The output gear of a robot's wheel drive passes all the torque to the axle: 0.2 N m running, 0.5 N m peak, in both directions. Heights are from the outboard end of the axle's inner bush.

Interfaces:
1. Axle: smooth steel, 5.96 mm diameter. From 8.9 to 9.7 mm it tapers down to 3.96 mm. The gear goes on from the thin end.
2. Driving pinion: acetal, module 0.8, 12 teeth, profile shift +0.3, at 19.2 mm centres, height 4.6 to 10.9 mm. The gear turns at a third of its speed.
3. Below that pinion, on the same centre, a wheel of 13.6 mm tip radius fills heights 0.6 to 4.6 mm.
4. The outer bush begins at 11.1 mm.

The gear must also limit the axle's end play between the bushes. Greased, in a closed case, at about 82 rpm. Make 200,000 a year.

Nylon is tough enough for a press fit, and it runs well against the acetal pinion. The gear is injection moulded.

The ratio asks for 36 teeth of module 0.8, with a -0.3 shift to suit the pinion. They are 5.7 mm wide, from 5.2 to 10.9 mm. That uses nearly all of the pinion and clears the wheel below by 0.6 mm.

A hub of 10 mm diameter reaches down to 0.15 mm from the inner bush. The neighbouring wheel comes within 5.6 mm of the axis, so a hub of 5 mm radius just passes. The teeth's upper face stops 0.2 mm short of the outer bush. Together these gaps set the end play.

The bore starts loose at 6.2 mm, to guide the gear on straight, and then grips the axle at 5.9 mm. On a smooth axle this grip is too weak. Once the nylon has relaxed to a modulus of about 0.6 GPa, the 0.06 mm of squeeze presses with some 3 MPa, and 4.7 mm of grip at a friction of 0.2 then holds about 0.16 N m of the 0.5 N m. So the axle's designer is asked for a straight knurl of 0.5 mm pitch, 6.1 mm over its crests, from 4.5 to 8.7 mm. It just passes the loose bore, which narrows to 6.1 mm, and bites 0.1 mm into the tight one. The bore is moulded round, and the knurl cuts its own grooves as the gear is pressed on. At 0.5 N m some 37 crests, each 4.2 mm long, share 167 N. That loads the nylon with about 11 MPa, and moist nylon yields at about 40 MPa. Whether the knurled grip still holds 0.5 N m once the nylon has relaxed is to be tested. A lip of 4.3 mm bore stops on the axle's taper and fixes the depth.

Recesses 1.7 mm deep on both sides leave a 2.3 mm web for even shrinkage.

The part in build123d (millimetres):

```python
"""Axle gear. z = 0 lies 2 mm below the end of the inner bush, so z is the brief's height plus 2."""

import math
from build123d import *

THIN = 2.0
DRAFT = 0.6
NO_DRAFT = 3.05  # walls as low as this are left straight
LEAD_IN = 0.4  # chamfer of bores and journals
GEAR_FOOT = 2.6
GEAR_FACE = 4
GEAR_LONG = 10.3
GEAR_TOP = GEAR_FOOT + GEAR_LONG
GEAR_RIM = 1.3
BACKLASH = 0.1  # modules off each tooth
AXLE_GEAR = (0.8, 36, -0.3)
AXLE_D = 6
AXLE_END = 4
RUN = 0.04
AXLE_STEP = (10.9, 11.7)


def polar(r, angle, start=(0, 0)):
    return start[0] + r * math.cos(math.radians(angle)), start[1] + r * math.sin(math.radians(angle))


def discs(d, *points):
    with BuildSketch() as sketch:
        with Locations(*(points or [(0, 0)])):
            Circle(d / 2)
    return sketch.sketch


def ring(outer, inner, *points):
    return discs(outer, *points) - discs(inner, *points)


def tip_radius(gear):
    module, count, shift = gear
    return module * (count / 2 + 1 + shift)


def teeth(gear):
    """20 degree involute teeth, the first on +x."""
    module, count, shift = gear
    pressure = math.radians(20)
    base, root, tip = module * count / 2 * math.cos(pressure), module * (count / 2 - 1.25 + shift), tip_radius(gear)
    involute = lambda a: math.tan(a) - a
    half = lambda r: math.degrees((math.pi / 2 + 2 * shift * math.tan(pressure) - BACKLASH) / count + involute(pressure) - involute(math.acos(min(base / r, 1))))
    foot = base if base > root + 0.15 * module else root
    flank, pitch, edges = (foot, (foot + tip) / 2, tip), 360 / count, []
    for k in range(count):
        rising, falling = ([polar(r, k * pitch + way * half(r)) for r in flank] for way in (-1, 1))
        start, end = polar(root, k * pitch - half(foot)), polar(root, k * pitch + half(foot))
        edges += [Edge.make_three_point_arc(*rising), Edge.make_three_point_arc(rising[-1], polar(tip, k * pitch), falling[-1]), Edge.make_three_point_arc(*falling[::-1]),
                  Edge.make_three_point_arc(end, polar(root, (k + 0.5) * pitch), polar(root, (k + 1) * pitch - half(foot)))]
        if foot > root:
            edges += [Edge.make_line(start, rising[0]), Edge.make_line(falling[0], end)]
    face = Face(Wire(edges))
    return Sketch([face if face.normal_at().Z > 0 else -face])


def drafted(sketch, root, tip, draft=None, on=Plane.XY):
    """The sketch drawn from root to tip; it narrows toward the tip by the mould's draft."""
    draft = DRAFT * (abs(tip - root) > NO_DRAFT) if draft is None else draft
    plane, solids = on.offset(root), []
    way = plane.z_dir * math.copysign(1, tip - root)
    for face in sketch.faces():
        solid = Solid.extrude(plane * face, way * abs(tip - root))
        walls = [f for f in solid.faces() if abs(f.normal_at().dot(way)) < 0.5]
        solids.append(solid.draft(walls, Plane(plane.origin, z_dir=way), draft) if draft else solid)
    return Part(solids)


def pad(sketch, root, tip, draft=None, on=Plane.XY):
    add(drafted(sketch, root, tip, draft, on))


def pocket(sketch, mouth, floor, draft=None, on=Plane.XY):
    add(drafted(sketch, mouth, floor, draft, on), mode=Mode.SUBTRACT)


def spun(*profile):
    """A section of (radius, height) points turned about z."""
    return Solid.revolve(Face(Wire.make_polygon([(0, r, z) for r, z in profile])), 360, Axis.Z)


def rim_radius(gear):
    """The middle of the rim under the teeth."""
    return tip_radius(gear) - 2.25 * gear[0] - GEAR_RIM / 2


def web_recess(gear, hub, face, depth):
    pocket(ring(2 * rim_radius(gear) - GEAR_RIM, hub), face, face + depth, 2)


GEAR_STEP = GEAR_FOOT + GEAR_FACE + 0.6  # where the upper plane of teeth begins

with BuildPart() as gear:
    pad(teeth(AXLE_GEAR), GEAR_STEP, GEAR_TOP, 0)
    web_recess(AXLE_GEAR, 10.2, GEAR_STEP, 1.7)
    web_recess(AXLE_GEAR, 10.2, GEAR_TOP, -1.7)
    pad(discs(10), GEAR_STEP, THIN + 0.15)
    # clearance, press seat that the axle's knurl bites into, and the lip that stops on the axle's step
    loose, tight, lip = AXLE_D / 2 + 0.1, AXLE_D / 2 - 0.05, AXLE_END / 2 + 0.15
    on_step = lambda r: (r, AXLE_STEP[0] + (AXLE_STEP[1] - AXLE_STEP[0]) * (AXLE_D - RUN - 2 * r) / (AXLE_D - AXLE_END))
    add(spun((0, THIN), (loose + LEAD_IN, THIN), (loose, THIN + LEAD_IN + 0.15), (loose - 0.05, GEAR_STEP - 1.5), (tight, GEAR_STEP - 1), on_step(tight), on_step(lip), (lip, GEAR_TOP), (0, GEAR_TOP)), mode=Mode.SUBTRACT)

result = gear.part
```
